We need 30 lids a year for the rear housing of a sewer-curing machine, which works wet and in air of up to 80 °C. The housing's flat face is 78 mm wide and 120 mm long; measured from its end, a window 38 mm wide runs from 35 to 102 mm, and M4 threads lie at 9, 43, 77 and 111 mm, 26.5 mm either side of the centre line. The lid presses a 1 mm rubber gasket down to 0.85 mm and carries an M12 x 1.5 membrane vent with a locknut 15 mm across flats, which must open into the window.

A flat plate does this job, so I cut it by laser from 5052 sheet, which stands wet air well and needs no tooling.

It is 4 mm thick, because the gasket needs even pressure between screws that stand up to 53 mm apart. The outline is 66 x 120 mm with 3 mm corners. That leaves 4.25 mm of metal outside the 4.5 mm screw holes, and 5.25 mm of gasket between those holes and the window.

The vent sits over the middle of the window, 68.5 mm from the end, where its locknut has the most room. Its hole is plain, 12.3 mm: a thread in 4 mm of aluminium would have fewer than three turns, and the locknut does the holding anyway.

The model, in build123d:

```python
"""Blind cover."""

from build123d import *

CLEAR = {2.5: 2.7, 3: 3.4, 4: 4.5, 5: 5.5, 6: 6.6}
HUB_L = 106
CAP_T = 14
COVER_W = 66
COVER_L = HUB_L + CAP_T
COVER_T = 4
COVER_CORNER = 3
COVER_SCREW_T = 26.5
COVER_SCREW_AT = (9, 43, 77, 111)
WINDOW_AT = (35, 102)
GLAND_HOLE_D = 12.3
MAX_Z = (Align.CENTER, Align.CENTER, Align.MAX)
COVER_SCREWS = [(side * COVER_SCREW_T, at) for side in (-1, 1) for at in COVER_SCREW_AT]
WINDOW_MID = sum(WINDOW_AT) / 2


def hole(d, depth):
    Cylinder(d / 2, depth, align=MAX_Z, mode=Mode.SUBTRACT)


def cover_outline():
    with BuildSketch() as s:
        RectangleRounded(COVER_W, COVER_L, COVER_CORNER, align=(Align.CENTER, Align.MIN))
    return s.sketch


def cover_plate(thickness):
    with BuildPart() as p:
        extrude(cover_outline(), amount=thickness)
        with Locations([(t, at, thickness) for t, at in COVER_SCREWS]):
            hole(CLEAR[4], thickness)
    return p.part


with BuildPart() as p:
    add(cover_plate(COVER_T))
    with Locations((0, WINDOW_MID, COVER_T)):
        hole(GLAND_HOLE_D, COVER_T)  # for the vent that lets the housing breathe as it cools

result = p.part
```
